Each robot has two battery boxes on its flanks, between the wheels, and each needs a removable lid: ten lids a year. Datum: the centre of the box's rim, outward positive. The rim is 174 mm long, and its ends are 130 mm high. M4 threads stand at (±81, ±32), and at x −70, 0 and 70, y ±51.5. A gasket, 0.5 mm thick when squeezed, covers 174 by 113 mm around a 150 by 92 mm opening. The battery's face lies 3 mm below the rim. A foam pad, 140 by 82 by 12 mm, is glued inside the lid and must be squeezed by 3 to 4 mm. The wheels' outer face is 15.7 mm beyond the rim, and nothing may stand past it; only the wheels' own hub caps and screws reach further, to 23.7 mm. Expect knocks, dust and splashes.

The lid must press a gasket evenly, hold a pad and take knocks, so I mill it from solid 6061-T6, 10 mm thick. With the gasket and 4 mm screw heads it stands 14.5 mm beyond the rim, 1.2 mm inside the wheels' outer face.

It measures 174 by 124 mm, with 10 mm corners and a 2 mm chamfer round the outer edge. Ten 4.5 mm holes match the box.

A pocket of 150 by 92 mm, the size of the gasket's opening, takes the pad. It is 5 mm deep, so pocket floor and battery are 5 + 0.5 + 3 = 8.5 mm apart. The 12 mm pad is then squeezed by 3.5 mm. The full 10 mm remains around the pocket, under the screws.

Outside there is a 150 by 26 mm recess, 2 mm deep. Behind it the lid is 3 mm thick, its thinnest place.

The model, in CadQuery:

```python
"""Battery lid. Its inner face is z = 0, 0.5 mm outside the box's rim; +z points outward."""

import cadquery as cq

CLEAR = {3: 3.4, 4: 4.5, 5: 5.5, 6: 6.6, 8: 9}
BOX_L = 174
BOX_H = 130
BOX_LID_T = 10
PACK_L = 150
PACK_H = 92


def grid(xs, ys):
    return [(x, y) for x in xs for y in ys]


def corners(w, h):
    return grid((-w / 2, w / 2), (-h / 2, h / 2))


def pad(w, h, r, z0, z1):
    """A plate with round corners from z0 to z1."""
    return (
        cq.Workplane("XY", origin=(0, 0, z0))
        .rect(w, h)
        .extrude(z1 - z0)
        .edges("|Z")
        .fillet(r)
    )


BOX_SCREWS = corners(162, 64)
BOX_LID_SCREWS = BOX_SCREWS + grid((-70, 0, 70), (-51.5, 51.5))

result = (
    pad(BOX_L, BOX_H - 6, 10, 0, BOX_LID_T)
    .faces(">Z")
    .edges()
    .chamfer(2)
    .cut(pad(PACK_L, 26, 4, BOX_LID_T - 2, BOX_LID_T))
    .cut(pad(PACK_L, PACK_H, 10, 0, 5))
    .cut(
        cq.Workplane("XY")
        .pushPoints(BOX_LID_SCREWS)
        .circle(CLEAR[4] / 2)
        .extrude(BOX_LID_T)
    )
)
```
